- This piece takes the blow of a fixed stop screw and passes it to a soft pad on the end of a moving rack.
- Stop screw: M5, with a flat tip about 3.8 mm across, on the pad's axis.
- Pad: polyurethane, 9 mm across and 4 mm thick, with a 2.8 mm hole right through it and through the 3.5 mm spigot behind. It shortens by 0.6 mm at a normal landing and about 1.5 mm at an overload.
- Behind the pad, the spigot's socket in the rack is 4 mm deep.
- The piece must stay on the pad when the rack moves away from the screw.
- Room: a 12 mm bore, and 3 mm of length in front of the pad.
- Load: 470 N normally, 1,200 N at worst. Greased.
- 6,000 a year.

Left to itself, the screw's small tip would dig into the polyurethane. A steel head 9 mm across covers the pad's whole face, and 2 mm of thickness keeps within the room. At 1,200 N the tip presses on it with 1,200 / 11.3 mm² = 106 MPa, which free-cutting steel bears unhardened.

A 3 mm stem in the 2.8 mm hole holds the striker by the pad's own grip, with no glue or thread. At 5.5 mm it passes through the cushion and 1.5 mm into the spigot. When an overload shortens the pad by 1.5 mm, the tip is still 1 mm short of the socket's full depth, so steel never meets steel behind the pad.

Head and stem are plain round forms, turned and parted from bar. Chamfers of 0.3 mm on the head and the stem's tip ease it into the pad and the bore.

CAD program (CadQuery, mm):

```python
"""Striker."""

import cadquery as cq

BUFFER_D = 9  # the pad has room to bulge in the stop bore
BUFFER_EDGE = 0.3
STRIKER_T = 2
STEM_D = 3
STEM_L = 5.5

# Spreads the stop screw's tip over the pad; its head lies on z = 0
striker = (
    cq.Workplane("XY")
    .circle(BUFFER_D / 2)
    .extrude(STRIKER_T)
    .edges("%CIRCLE")
    .chamfer(BUFFER_EDGE)
    .faces("<Z")
    .workplane()
    .circle(STEM_D / 2)
    .extrude(STEM_L)
    .faces("<Z")
    .edges()
    .chamfer(BUFFER_EDGE)
)

result = striker
```
